The stator of a small servo motor is a stack of sheets, 91 to a stack 31.85 mm long. Design the sheet.

- Sits in an aluminium housing bored 36.00 mm, and must stay tight at 80 °C.
- The rotor inside is 19.4 mm in diameter and needs 0.3 mm of air all round.
- Twelve equal teeth, one coil on each: 75 turns of wire 0.28 mm over its enamel, laid by a needle 0.7 mm thick that enters from the bore.
- Film 0.15 mm thick lines every slot and must follow its corners.
- Each tooth carries 0.13 mWb at peak, reversing at up to 417 Hz.
- The stack must hold together while it is handled and wound, and the winder must be able to find its angle.
- 9.1 million sheets a year.

Ninety-one sheets in 31.85 mm make each 0.35 mm thick. At 417 Hz plain steel would run hot, so I take M270-35A, a silicon steel of that gauge, and cut it in a progressive die.

The outside is 36.05 mm, for a 0.05 mm shrink fit, and the bore 20 mm. Teeth 2.6 mm wide carry 0.13 mWb / (2.6 × 31.85 mm²) = 1.57 T. The ring behind the slots is 1.8 mm at its thinnest and carries half that flux at about 1.15 T. Slot openings of 1.3 mm let the 0.7 mm needle through with film on both sides, and 0.3 mm corner radii suit the film.

Six 1 mm half-shears, 0.18 mm high, lock each sheet into the next. They sit behind every second tooth, in the ring and clear of the slots. If all sheets had them, each stack would also lock to the next one in the die. So one sheet in 91, the first of each stack, has six 0.99 mm holes pierced right through in place of the half-shears. The second sheet's half-shears grip in these holes by 0.01 mm, as they would in any other sheet. The program below builds the common sheet, and with `first=True` the first one. A half-round notch in the rim, behind a tooth without a lock, gives the winder its angle.

The part in build123d (millimetres):

```python
"""Lamination."""

from functools import cache
from math import cos, radians, sin
from build123d import *

BORE_D = 36
SLOTS = 12
LAMINATION_T = 0.35
STATOR_D, STATOR_BORE = BORE_D + 0.05, 20  # shrink fit in the housing's bore
TOOTH_W, TOOTH_FROM, TOOTH_TO, SLOT_OPENING = 2.6, 10.5, 15.7, 1.3
LOCK_D = 1
LOCK_GRIP = 0.01
LOCK_H = 0.18
LOCK_R = 16.2
INDEX_NOTCH_D = 1  # the winder and the shrinking fixture clock the stack by it
LINER_T = 0.15
SLOT_R = 2 * LINER_T
HALF_PITCH = 180 / SLOTS
TOOTH_ANGLES = [(2 * k + 1) * HALF_PITCH for k in range(SLOTS)]  # slots, not teeth, lie on the x and y axes
ON_FLOOR = (Align.CENTER, Align.CENTER, Align.MIN)


def polar(r, angle):
    return r * cos(radians(angle)), r * sin(radians(angle))


LOCKS = [polar(LOCK_R, a) for a in TOOTH_ANGLES[::2]]
INDEX_NOTCH = polar(STATOR_D / 2, TOOTH_ANGLES[1])


def slot_corners(inset, lip):
    """The wall of the slot that lies along +x, moved in by inset, from one tooth's tip to the next one's."""
    side = TOOTH_W / 2 + inset
    on_tooth = [(TOOTH_FROM + inset, TOOTH_W / 2 + lip), (TOOTH_FROM + inset, side), (TOOTH_TO - inset, side)]
    half = [tuple(Vector(p).rotate(Axis.Z, -HALF_PITCH))[:2] for p in on_tooth]
    return [*half, ((TOOTH_TO - inset) / cos(radians(HALF_PITCH)), 0), *[(x, -y) for x, y in reversed(half)]]


SLOT_LIP = (TOOTH_FROM * sin(radians(HALF_PITCH)) - SLOT_OPENING / 2) / cos(radians(HALF_PITCH)) - TOOTH_W / 2


def corners_at(sketch, points):
    return [sketch.vertices().sort_by_distance((*p, 0))[0] for p in points]


@cache
def make_lamination(first=False):
    """A sheet with half-shears or, as the first of its stack, with holes in their place."""
    wall, mouth = slot_corners(0, SLOT_LIP), STATOR_BORE / 2 - 1
    with BuildSketch() as slot:
        Polygon((mouth, -SLOT_OPENING / 2), *wall, (mouth, SLOT_OPENING / 2), align=None)
        fillet(corners_at(slot, wall[1:-1]), SLOT_R)
    with BuildPart() as lamination:
        with BuildSketch():
            Circle(STATOR_D / 2)
            Circle(STATOR_BORE / 2, mode=Mode.SUBTRACT)
            with PolarLocations(0, SLOTS):
                add(slot.sketch, mode=Mode.SUBTRACT)
            with Locations(INDEX_NOTCH):
                Circle(INDEX_NOTCH_D / 2, mode=Mode.SUBTRACT)
        extrude(amount=LAMINATION_T)
        with Locations(*LOCKS):
            if not first:
                Cylinder(LOCK_D / 2, LAMINATION_T + LOCK_H, align=ON_FLOOR)
            Cylinder((LOCK_D - LOCK_GRIP) / 2, LAMINATION_T if first else LOCK_H, align=ON_FLOOR, mode=Mode.SUBTRACT)
    return lamination.part


result = make_lamination()  # make_lamination(first=True) is the first sheet of each stack
```
